Inside a plug-in relay, this insulating part stands on the base and carries six brass contact posts (7.5 A at 220 V AC), the magnet's yoke and the coil's front end; it must meet V-0 and stand soldering close by, and 300,000 are needed a year. From the relay's axis and the plane on which posts and yoke stand (y rearward), post tangs of 3.2 x 0.8 mm sit at x 0 and ±8, inner faces at y -13.8 and -9.6, with 4 mm contacts 5.1 mm up; the 1.5 mm yoke has its front face at y 12.2 and 4 mm tangs at x ±5.5; the 23.2 mm coil flange is centred 17.8 mm up, at y -4.4 to -3.4. The base's 2.6 mm floor lies 11 mm down, with 2.2 mm holes at x ±12.5, y ±10 and 2.4 mm free beneath; 2.3 mm leads pass near x ±11, y -1 to 3, coil wires at x ±5.5, y 9, and the cover is 33.1 mm square inside.

Live posts and nearby solder joints call for a V-0 insulator that stands heat, so I mould it in PBT-GF30 V0. Slots, walls and legs all run vertically, and a two-plate mould forms them without slides.

- **Plate:** 32.8 mm square and 2.5 mm thick, inside the cover. Side openings pass the leads, and two 3 mm holes the coil wires.
- **Barriers:** two walls, 1.1 mm thick at the root, part the three poles. At 7 mm high they come level with the contacts' upper edge (5.1 + 2 = 7.1 mm).
- **Saddle:** a 1.3 mm wall with a 23.3 mm arc carries the coil flange and screens the coil from the contacts.
- **Yoke rib:** 2.5 mm high, close behind the yoke's foot, it doubles the height over which the yoke is backed against leaning rearward.
- **Legs:** four, 3.4 mm across and 8.5 mm long, stand on the base. Their 2 mm pegs pass through it and are heat-staked into heads 1 mm high, which saves screws and fits the 2.4 mm beneath.

The model, in CadQuery:

```python
"""Deck. Origin on the relay's axis at the plate's underside, 2.5 mm below the plane on which posts and yoke stand; y rearward, z up.

The pegs are drawn staked; they are moulded straight and reach 3 mm below the base's floor.
"""

import math

import cadquery as cq

DRAFT = 0.6
SNUG = 0.1
WALL = 1.3
BOSS_TOP = 33
BASE_CORNER = 5.4
FLANGE_Z = 2.4
FLANGE_TOP = 5
COVER_T = 1.3
DECK_Z, DECK_T, DECK_HALF, POLE_PITCH, BARRIER_H = 46.5, 2.5, 16.4, 8, 7
LEG_X, LEG_Y, LEG_D, PEG_D, PEG_OUT, LINK_Y = 12.5, 10, 3.4, 2, 3, 9
POST_T = 0.8
POST_TANG = 3.2
SADDLE_HALF, SADDLE_H = 9, 9
POLE_X = (-POLE_PITCH, 0, POLE_PITCH)
BETWEEN_X = (-POLE_PITCH / 2, POLE_PITCH / 2)
LEGS = [(i * LEG_X, j * LEG_Y) for i in (-1, 1) for j in (-1, 1)]
IRON = 1.5
YOKE_HALF = 9.5
YOKE_Y = 12.2
HINGE_Y, CORE_Z, SWING = -6, 66.8, 2.7
TANG_X = 5.5
TANG_W = 4
POLE_T = 1.6
FLANGE_D = 23.2
FRONT_FLANGE = 1
TAG_X = 5.5
CORE_L = YOKE_Y - HINGE_Y - POLE_T
CARRIER_T = 3.2
BLADE_T = 0.3
CONTACT_Y = -26.4
BUTTON = 0.8
BLADE_SET, OVERTRAVEL = 0.23, 0.3  # adjusted by bending the posts before the cover goes on
BLADE_Z = IRON + CARRIER_T
BAR_Z = BLADE_Z + BLADE_T
SWING_RAD = math.radians(SWING)
NC_FACE = HINGE_Y + CONTACT_Y * math.sin(SWING_RAD) - (BAR_Z + BUTTON) * math.cos(SWING_RAD)  # released
NO_FACE = HINGE_Y - BLADE_Z + BUTTON - BLADE_SET - OVERTRAVEL
NC_Y, NO_Y = NC_FACE - BUTTON, NO_FACE + BUTTON  # the posts' inner faces


def about(half, middle=0):
    return middle - half, middle + half


def block(xs, ys, zs):
    """A block between two x, two y and two z, narrowing upwards by the mould's draft."""
    return (
        cq.Workplane("XY", origin=(sum(xs) / 2, sum(ys) / 2, zs[0]))
        .rect(xs[1] - xs[0], ys[1] - ys[0])
        .extrude(zs[1] - zs[0], taper=DRAFT)
    )


staked = True

foot, under = BOSS_TOP + FLANGE_TOP - DECK_Z, BOSS_TOP + FLANGE_Z - DECK_Z
head_d, head_h = (LEG_D, PEG_OUT * (PEG_D / LEG_D) ** 2) if staked else (PEG_D, PEG_OUT)

deck = (
    cq.Workplane("XY")
    .rect(2 * DECK_HALF, 2 * DECK_HALF)
    .extrude(DECK_T)
    .edges("|Z")
    .fillet(BASE_CORNER - COVER_T)
)

# ways for the leads, slots for the yoke
way = (
    cq.Workplane("XY")
    .polyline([(7, -3), (DECK_HALF, -3), (DECK_HALF, 7), (14, 4), (10, 6), (7, 6)])
    .close()
    .extrude(DECK_T)
)
yoke_slots = (
    cq.Workplane("XY")
    .pushPoints([(s * TANG_X, YOKE_Y + IRON / 2) for s in (-1, 1)])
    .rect(TANG_W + 2 * SNUG, IRON + SNUG)
    .extrude(DECK_T)
)
tag_holes = (
    cq.Workplane("XY")
    .pushPoints([(s * TAG_X, LINK_Y) for s in (-1, 1)])
    .circle(1.5)
    .extrude(DECK_T)
)
post_slots = (
    cq.Workplane("XY")
    .pushPoints([(x, y) for x in POLE_X for y in (NC_Y - POST_T / 2, NO_Y + POST_T / 2)])
    .rect(POST_TANG + SNUG, POST_T)
    .extrude(DECK_T)
)
deck = deck.cut(way).cut(way.mirror("YZ")).cut(yoke_slots).cut(tag_holes).cut(post_slots)

for x in BETWEEN_X:  # arc barriers
    deck = deck.union(block(about(0.55, x), (NC_Y - 1.3, NO_Y + 2.5), (DECK_T, DECK_T + BARRIER_H)))

# A saddle carries the coil's front flange and shields it from the contacts; a rib backs the yoke's foot
flange = YOKE_Y - CORE_L
saddle = block(
    about(SADDLE_HALF),
    (flange + FRONT_FLANGE - WALL, flange + FRONT_FLANGE),
    (DECK_T, DECK_T + SADDLE_H),
)
coil = (
    cq.Workplane("XZ", origin=(0, flange, CORE_Z - DECK_Z))
    .circle(FLANGE_D / 2 + 0.05)
    .extrude(WALL, both=True)
)
rib = block(
    about(YOKE_HALF - 1),
    about(WALL / 2, YOKE_Y + IRON + (SNUG + WALL) / 2),
    (DECK_T, 2 * DECK_T),
)
deck = deck.union(saddle.cut(coil)).union(rib)

legs = (
    cq.Workplane("XY")
    .workplane(invert=True)
    .pushPoints(LEGS)
    .circle(LEG_D / 2)
    .extrude(-foot, taper=DRAFT)
)
pegs = (
    cq.Workplane("XY", origin=(0, 0, under))
    .pushPoints(LEGS)
    .circle(PEG_D / 2)
    .extrude(foot - under)
)
heads = (  # heat-staked under the base
    cq.Workplane("XY", origin=(0, 0, under - head_h))
    .pushPoints(LEGS)
    .circle(head_d / 2)
    .extrude(head_h)
)
deck = deck.union(legs).union(pegs).union(heads)

result = deck
```
